Where a breaker's contacts part, an arc burns between two magnetised steel sheets. One shield in front of each sheet must keep the arc off it. Positions are from the magnet's axis: x toward the splitter plates, y toward the breaker's front.

- Magnet: 5 mm in diameter and 10 mm long, which is the distance between the sheets. It passes through both shields.
- Between the shields run arc rails 6 mm wide.
- Two pegs, 2 mm in diameter, at (-2, 6.4) and (5.7, -3.8) carry shields and sheets.
- The contacts meet at (8.8, 16.2) and open to x 4.3.
- The sheet reaches x 13.6, but only x 9.7 beside the contacts, and y 18.9.
- The splitter plates start at x 15.2.
- A round post, 5.9 mm in diameter, stands at (14.2, 16.2).
- The case's back wall lies at y -7.1, but at y -6.1 where x is below -0.8.
- Arcs of up to 10 kA last some milliseconds.
- 1,000,000 a year.

An arc would char a plastic shield into a conductor, so this one is steatite, dry pressed with its holes and fired. It is a flat plate without a front or back, and the same piece serves both sides.

The 10 mm between the sheets has to hold two shields and a 6 mm rail. At 1.9 mm each they take 9.8 mm, which leaves 0.2 mm of play.

The outline overlaps the steel sheet by about 1 mm toward the plates and beside the contacts, to keep the arc from reaching round to its edge. It ends 0.4 mm before the splitter plates. One corner is cut out to clear the post by 0.45 mm, and the slanted corner at the rear avoids the step in the back wall.

Fired ceramic varies in size. The holes are therefore 0.3 mm larger than the pegs and the magnet. Over the 12.8 mm between the pegs, that takes up about 2% of error.

All corners are rounded, from 0.8 to 2 mm. A sharp inner corner at the cut-out would start a crack in so brittle a material.

CAD program (build123d, mm):

```python
"""Arc shield. The origin is on the mounting rail's face, not on the magnet's axis, which stands at MAGNET_AT; x and y point the same way."""

from build123d import *

MAGNET_AT = (-16.2, 9.6)
MAGNET_D = 5
SHIELD_T = 1.9
PEG_D, PEGS = 2, [(-18.2, 16), (-10.5, 5.8)]  # pegs of the case carry both shields and both steel sheets
SHIELD = [(-16, 3, 1.5), (-1.4, 3, 0.8), (-1.4, 22.2, 0.8), (-5.4, 22.2, 0.8), (-5.4, 29.5, 0.8), (-16, 29.5, 2), (-21, 21, 2), (-21, 8, 2)]


def outline(points):
    """A face from corners, rounded where they have a radius."""
    with BuildSketch() as sketch:
        Polygon(*[tuple(p)[:2] for p in points], align=None)
        for x, y, radius in (p for p in points if isinstance(p, tuple) and len(p) == 3):
            fillet(sketch.vertices().sort_by_distance((x, y))[0], radius)
    return sketch.face()


def disc(at, radius):
    return Face(Wire.make_circle(radius)).moved(Pos(at))


with BuildPart() as part:
    with BuildSketch():
        add(outline(SHIELD))
        add([disc(MAGNET_AT, MAGNET_D / 2 + 0.15), *[disc(at, PEG_D / 2 + 0.15) for at in PEGS]], mode=Mode.SUBTRACT)
    extrude(amount=SHIELD_T)

result = part.part
```
